Each lifting deck of a pallet shuttle slides on two upright pins. I need the support that ties one pin's guide housing into the chassis; we use 400 a year.

Take the pin's axis as datum. Two upright steel plates face each other across it, 63 mm away on the inboard side and 49 mm on the outboard side. A cross rib's face lies 29 mm away along the lane. The housing has a 36 mm neck, 10 mm long, below a 40 mm shoulder. That shoulder must sit 24 mm above the chassis floor. The pin passes down through the neck.

An off-centre load on the deck's inner edge puts up to 370 N m on the housing, tipping it across the lane. The hall is dry and dusty.

The tipping moment has to reach both upright plates, so the part is a flat bridge between them: 112 mm long, filling the gap exactly. It is laser-cut S235, which welds readily to plates and rib.

Along the lane it is 58 mm wide, 29 mm each side of the pin. One edge therefore meets the rib and gives a third line of weld.

Thickness is 10 mm, matching the housing's neck. If the two halves share the moment equally, each carries 185 N m beside the housing: 185,000 / (58 × 10² / 6) = 191 MPa, below the steel's 235 MPa yield.

The hole is 36.3 mm, so the neck drops in and locates the housing for welding. Its 40 mm shoulder rests on the top face and sets the height. There are no folds, threads or machined faces.

The part in FreeCAD (millimetres):

```python
"""Guide shelf."""

import FreeCAD as App
import Part
from FreeCAD import Vector

BELLY_X = 447
SHEET = 4
PLATE_T = 8
OUTER_X, INNER_X = BELLY_X - PLATE_T, 319  # bay-side faces of the double side plates
GAP_X, GAP_W = INNER_X + PLATE_T, OUTER_X - INNER_X - PLATE_T  # the room between the side plates
CROSS_Y = 282
RIB_T, END_RIB_Y = PLATE_T, CROSS_Y + SHEET / 2  # the end ribs stand in line with the cross members and take their thrust
GUIDE_X = 390
GUIDE_Y = 317
GUIDE_NECK = 36
SHELF_T = 10

half_width = GUIDE_Y - END_RIB_Y - RIB_T / 2
shelf = Part.makeBox(GAP_W, 2 * half_width, SHELF_T, Vector(GAP_X - GUIDE_X, -half_width, 0))
hole = Part.makeCylinder((GUIDE_NECK + 0.3) / 2, SHELF_T + 2, Vector(0, 0, -1))

result = shelf.cut(hole)
Part.show(result)
```
